Users swap this part to suit their tubes; this one is for 2.0 ml microtubes in a heated mixer. Datum: centre of its seat on the heating plate, z up, mm.
- At least 30 tubes, 10.8 across under the rim, round-bottomed, up to 45 long with the cap. They go in and out by hand.
- Seat: a flat plate at up to 100 °C, with M4 threads at (0,−58.3) and (±18,58.3).
- Opening in the seal round it: 73.6×109.2, with lobes R4.3 about the three threads, rounded R2.7 where they meet the ends.
- The lid's inside is at z 49.4.
- All tubes within 1 °C of each other.
- Circles at 1.5 radius and 1,800 rpm; every 100 g costs 5.3 N of pull, so keep it light.
- Wiped with 70% ethanol.
- 1,500 a year.

Even temperature and low mass both lead to aluminium, 6061, milled and anodised. The opening has room for 5 × 7 wells at a pitch of 15 × 15.8 mm, so 35 tubes.

Each well is 11.0 mm across, 0.1 mm of air a side, and 30 mm deep with a rounded floor and a 0.5 mm lead-in. Only 2 mm of metal lies under it, which leaves 47.4 mm up to the lid.

Between the wells I saw slots 2 mm wide and 25 mm deep. They take out about 110 g, nearly 6 N of pull at full speed, and leave walls of at least 1 mm below the lead-in. The lowest 7 mm stays free of slots, to carry heat across the block.

Three ears, 4 mm thick, take the M4 screws. With one at one end and two at the other, the block fits only one way round.

Flip-top tubes in a full block must have their hinges on the diagonal, where there is 21.8 mm between centres.

CAD program (CadQuery, mm):

```python
"""Block."""

import cadquery as cq

WELLS, WELL_PITCH, SLOT_W, SLOT_DEPTH, BLOCK_H = (5, 7), (15, 15.8), 2, 25, 32
TUBE_D, TUBE_DEPTH, TUBE_FLOOR_R, TUBE_LEAD = 11, 30, 5, 0.5  # well for 2.0 ml microtubes
BLOCK = tuple(n * pitch - SLOT_W for n, pitch in zip(WELLS, WELL_PITCH))
EAR_R, EAR_T, EAR_ROOT_R = 4, 4, 3
EARS = [(x, s * (BLOCK[1] / 2 + EAR_R)) for x, s in ((0, -1), (-18, 1), (18, 1))]


def make_ear_plate():
    ears = (
        cq.Workplane("XY")
        .pushPoints([(x, y - EAR_R * y / abs(y)) for x, y in EARS])
        .slot2D(4 * EAR_R, 2 * EAR_R, 90)
        .extrude(EAR_T)
    )
    holes = cq.Workplane("XY").pushPoints(EARS).circle(2.25).extrude(EAR_T)
    return (
        cq.Workplane("XY")
        .rect(*BLOCK)
        .extrude(EAR_T)
        .union(ears)
        .edges("|Z")
        .filter(lambda e: abs(abs(e.Center().y) - BLOCK[1] / 2) < 0.01 and abs(e.Center().x) < BLOCK[0] / 2 - 0.01)
        .fillet(EAR_ROOT_R)
        .cut(holes)
    )


def make_block():
    well = (
        cq.Workplane("XZ")
        .lineTo(TUBE_D / 2 + TUBE_LEAD, 0)
        .lineTo(TUBE_D / 2, -TUBE_LEAD)
        .lineTo(TUBE_D / 2, TUBE_FLOOR_R - TUBE_DEPTH)
        .tangentArcPoint((-TUBE_FLOOR_R, -TUBE_FLOOR_R))
        .lineTo(0, -TUBE_DEPTH)
        .close()
        .revolve(360, (0, 0, 0), (0, 1, 0))
        .val()
    )
    top = cq.Workplane("XY", origin=(0, 0, BLOCK_H))
    slots_y = top.rarray(WELL_PITCH[0], 1, WELLS[0] - 1, 1).rect(SLOT_W, BLOCK[1]).extrude(-SLOT_DEPTH)
    slots_x = top.rarray(1, WELL_PITCH[1], 1, WELLS[1] - 1).rect(BLOCK[0], SLOT_W).extrude(-SLOT_DEPTH)
    wells = top.rarray(*WELL_PITCH, *WELLS).eachpoint(lambda loc: well.moved(loc), True)
    return (
        make_ear_plate()
        .union(cq.Workplane("XY").box(*BLOCK, BLOCK_H, centered=(True, True, False)))
        .cut(slots_y)
        .cut(slots_x)
        .cut(wells)
    )


result = make_block()
```
